19-inch units screw to upright strips at the four corners inside a welded rack. One design should serve front and rear, left and right.

- The rack's steel uprights have inner faces 510 mm apart; the opening between lower and upper beam is 1536 mm high.
- EIA-310: hole rows 465.1 mm apart, at least 450 mm clear between the strips, M6 screws.
- Panels are stacked from 2 mm above the lower beam, in units of 44.45 mm: 4, 6.5, 2, 1, 3, 6, 4, 4 and 4. Each has a hole 6.35 mm from its top and bottom edge if it is under 3 units, otherwise 38.1 mm.
- The unit that pulls hardest on its screws is held by its front alone. It weighs 6.5 kg, its centre 130 mm behind the strip, with screws 57 mm apart in height.
- Indoors, painted; 160 a year.

Between an upright at 255 mm from the middle and a clear half width of 225 mm there is room for exactly 30 mm. So the strip is 30 x 4 mm flat bar in S235, sawn to 1536 mm and welded to the upright by its edge.

The hole row must lie 232.55 mm from the middle, which is 22.45 mm from the welded edge. Each of the nine panels gets its two holes, 18 in all, tapped M6 in a jig. A full row of square holes for cage nuts would be more flexible, but this stack is fixed, and threads save the nuts.

The 6.5 kg unit tips with 64 N x 130 mm. Over 57 mm that pulls 146 N on two screws, 73 N each, which four turns of M6 thread in steel carry easily.

The holes go right through, so the strip turned about its length fits the other side.

The part in FreeCAD (millimetres):

```python
"""Rack strip, as it stands on the right: x = 0 is its welded edge, and z counts from the floor, 55 below the top of the lower beam."""

import FreeCAD as App
import Part
from FreeCAD import Vector

RACK_W, RACK_Z = 600, (10, 1636)
BEZEL_W = 45
RACK_OPEN_X = RACK_W / 2 - BEZEL_W
RACK_OPEN_Z = (RACK_Z[0] + BEZEL_W, RACK_Z[1] - BEZEL_W)
UNIT = 44.45
FRONT_HOLES = 465.1
STRIP_W, STRIP_T = 30, 4
ROW_UNITS = {"generators": 4, "control": 6.5, "pressure": 2, "spare": 1, "turbo": 3, "heaters": 6, "computer": 4, "branch": 4, "mains": 4}
ROW_Z = {row: RACK_OPEN_Z[0] + 2 + UNIT * (sum(list(ROW_UNITS.values())[:k]) + units / 2) for k, (row, units) in enumerate(ROW_UNITS.items())}
ROW_HOLE = {row: units * UNIT / 2 - (6.35 if units < 3 else 38.1) for row, units in ROW_UNITS.items()}

strip = Part.makeBox(STRIP_W, STRIP_T, RACK_OPEN_Z[1] - RACK_OPEN_Z[0], Vector(-STRIP_W, -STRIP_T / 2, RACK_OPEN_Z[0]))

holes = []
x = FRONT_HOLES / 2 - RACK_OPEN_X  # EIA-310, 465.1 between the rows
for row, z in ROW_Z.items():
    for hole_z in (z - ROW_HOLE[row], z + ROW_HOLE[row]):
        holes.append(Part.makeCylinder(6 / 2, 2 * STRIP_T, Vector(x, -STRIP_T, hole_z), Vector(0, 1, 0)))

result = strip.cut(holes)
Part.show(result)
```
